If the control of a linear axis runs away, its carriage must be caught at the end of the body without breaking anything. Two of these parts work side by side at each end, so we need 2,400 a year.

They are fixed by one M3 thread each to an upright aluminium face and are struck by the carriage's flat end. At the motor end the sloping top edge of that end passes only 6.4 from the thread's axis. At the end of its normal stroke the carriage is 27 from that face, and the limit switch needs the first 9 of this clear.

A pair has to stop 72 kg moving at 0.5 m/s, and about 4 J in the turning motor and screw, while the motor still pushes with 2,070 N. The supports stand about 10 kN. No metal may meet metal. There is room for 23 mm diameter round each thread. Light grease, indoors, and it should survive more than one blow.

The blow brings ½ x 72 x 0.5² = 9 J from the load and 4 J from the turning parts, plus about 2 J for every millimetre the motor keeps pushing. A soft part would bottom out and a hard one would overload the supports. Polyurethane of 95 Shore A is estimated to stop the carriage in 7 to 11 mm with about 8 kN from the pair. That needs a test, at the motor end too, where the carriage's edge leaves nearly a tenth of the tip uncovered and may cut into it.

The length is 18 mm, all that the switch's 9 mm leaves of the 27 mm. The diameter is 20 mm, which leaves 1.5 mm all round at rest. In a blow this is too little. Polyurethane keeps its volume, here 4.9 cm³, so even with the well squeezed shut the part is nearly 24 mm wide after 7 mm of squeeze and nearly 30 mm after 11 mm. It will press on the neighbours, and the test must show that they survive this before the mould is made. Otherwise they must stand clear of a circle wider than 30 mm.

The M3 screw sits at the bottom of a well on a 3 mm floor. Its 3 mm head then lies 12 mm below the tip, just beyond the deepest estimated squeeze. That 1 mm margin is the weak spot.

At 2,400 a year a simple two-plate injection mould pays. The mould parts at the seating face, and 1.5° of draft in the well, and on the wall above its straight 3 mm foot, lets the part release. The tip's edges are rounded.

The model, in OpenSCAD:

```openscad
// Bumper. 95 Shore A. The seating face is at z = 0, and z points to the carriage.
// By estimate a pair stops the rated load at full speed and peak thrust in 7 to 11;
// the screw's head lies 12 under the tip.

$fn = 96;

CLEAR = 3.4;      // M3
HEAD_ROOM = 6.5;  // M3
BUMPER_D = 20;
BUMPER_L = 18;
BUMPER_FLOOR = 3;
BUMPER_FOOT = 3;
BUMPER_DRAFT = 1.5;
OUTER_R = 1;
INNER_R = 0.5;

// Points of an arc about c, from angle a to angle b.
function arc(c, r, a, b, n = $fn / 4) =
    [for (i = [0:n]) let (t = a + (b - a) * i / n) c + r * [cos(t), sin(t)]];

module bumper_profile() {
    lean = tan(BUMPER_DRAFT);
    // distance from a tip corner to its arc's centre, per unit of radius
    inset = tan((90 - BUMPER_DRAFT) / 2);
    outer_x = BUMPER_D / 2 - lean * (BUMPER_L - BUMPER_FOOT);
    inner_x = HEAD_ROOM / 2 + lean * (BUMPER_L - BUMPER_FLOOR);

    polygon(concat(
        [[CLEAR / 2, 0], [BUMPER_D / 2, 0], [BUMPER_D / 2, BUMPER_FOOT]],
        arc([outer_x - OUTER_R * inset, BUMPER_L - OUTER_R], OUTER_R, BUMPER_DRAFT, 90),
        arc([inner_x + INNER_R * inset, BUMPER_L - INNER_R], INNER_R, 90, 180 - BUMPER_DRAFT),
        [[HEAD_ROOM / 2, BUMPER_FLOOR], [CLEAR / 2 - lean * BUMPER_FLOOR, BUMPER_FLOOR]]
    ));
}

module bumper() {
    rotate_extrude() bumper_profile();
}

bumper();
```
